Each front delimbing knife of a harvester head swings on a fixed 35 mm pin. Design the hub between the knife's plate and that pin's bearings.
- Datum: the hub's rear end, on the pin's axis. A frame plate and a cylinder's eye leave 83 mm of length.
- Two pressed sleeves, 42 mm outside and 30 mm long, one flush with each end.
- The knife plate is 25.4 mm thick, with a 63.9 mm hole. It starts 17 mm from the datum on one knife and 4 mm on the other.
- One knife also carries a sensor ring of 63.6 mm bore, from 64.5 to 74.5 mm.
- One M8 × 1 grease nipple serves both sleeves and must stay clear of the plate in either position.
- A limb at the blade's tip puts 3.6 kNm across the pin.
- 120 a year.

The tipping moment works on the distance between the sleeves, so I use 82 mm of the room. Their middles are then 52 mm apart and each takes 3.6 / 0.052 = 69 kN, or 66 MPa on 35 × 30 mm.

The hub is turned from S355, because it is welded into the knife plate. At 63.5 mm outside it slips into the plate's hole and leaves a 10.7 mm wall round each 42 mm seat. The weld lies over a seat and pulls it out of round, so both seats are first turned 1 mm small, and bored to 42 mm in line once the hub is welded in. Between the seats the bore narrows to 38.1 mm. The shoulders there stop the sleeves, and the 22 mm room between them fills with grease and feeds both.

The nipple's hole is 10 mm off the middle, 51 mm from the datum. A central one, at 41 mm, would lie inside the plate that reaches to 42.4 mm. There the hole opens across a seat's shoulder, so grease still enters the room.

CAD program (build123d, mm):

```python
"""Front hub. Its origin is on the pin's axis at the hub's middle, with z forward: the brief's datum is at z = -41."""

import math
from functools import cache
from build123d import *

LEAD = 0.8
HUB_OD, HUB_ID, SLEEVE_OD, SLEEVE_LONG = 63.5, 38.1, 42, 30
FRONT_NIPPLE = 10  # from the hub's middle: a grease gun clears the knife plate, and the hole opens across the shoulder of the sleeve's seat
FRONT_HUB_LONG = 82


def outline(points):
    """A face in XY with straight sides, rounded corners and arcs."""
    flat = []
    for i, p in enumerate(points):
        if p[0] == "via" or len(p) == 2:
            flat.append(p)
            continue
        here = Vector(*p[:2])
        back, on = ((Vector(*q[:2]) - here).normalized() for q in (points[i - 1], points[(i + 1) % len(points)]))
        half = math.radians(back.get_angle(on)) / 2
        ends = [here + way * (p[2] / math.tan(half)) for way in (back, on)]
        middle = here + (back + on).normalized() * (p[2] / math.sin(half) - p[2])
        flat += [(ends[0].X, ends[0].Y), ("via", middle.X, middle.Y), (ends[1].X, ends[1].Y)]
    edges = []
    for i, p in enumerate(flat):
        q = flat[(i + 1) % len(flat)]
        if q[0] == "via":
            edges.append(Edge.make_three_point_arc(p, q[1:], flat[(i + 2) % len(flat)]))
        elif p[0] != "via" and math.dist(p, q) > 1e-6:
            edges.append(Edge.make_line(p, q))
    face = Face(Wire(edges))
    return face if face.normal_at().Z > 0 else -face


def box(x0, x1, y0, y1, r=0):
    return [(*p, r) if r else p for p in ((x0, y0), (x1, y0), (x1, y1), (x0, y1))]


def spin(points, on=Plane.XY, mode=Mode.ADD, angle=360):
    """Revolves a half section of (radius, height) about the plane's normal."""
    revolve(on.location * (Plane.XZ * outline(points)), Axis(on.origin, on.z_dir), angle, mode=mode)


def rod(d, z0, z1, on=Plane.XY, mode=Mode.ADD):
    spin(box(0, d / 2, z0, z1), on, mode)


def facing(at, normal, x=None):
    return Plane(origin=at, z_dir=normal, x_dir=x)


def hub(long, nipple=0):
    """A tube with a sleeve's seat at each end; grease fills the room between them."""
    r, a, b, h = HUB_OD / 2, HUB_ID / 2, SLEEVE_OD / 2, long / 2
    half = [(a, h - SLEEVE_LONG), (b, h - SLEEVE_LONG), (b, h - LEAD), (b + LEAD, h), (r - LEAD, h), (r, h - LEAD)]
    with BuildPart() as p:
        spin(half + [(x, -z) for x, z in reversed(half)])
        rod(8, 0, r, facing((0, 0, nipple), (1, 0, 0)), Mode.SUBTRACT)
    return p.part


@cache
def make_front_hub():
    return hub(FRONT_HUB_LONG, FRONT_NIPPLE)


result = make_front_hub()
```
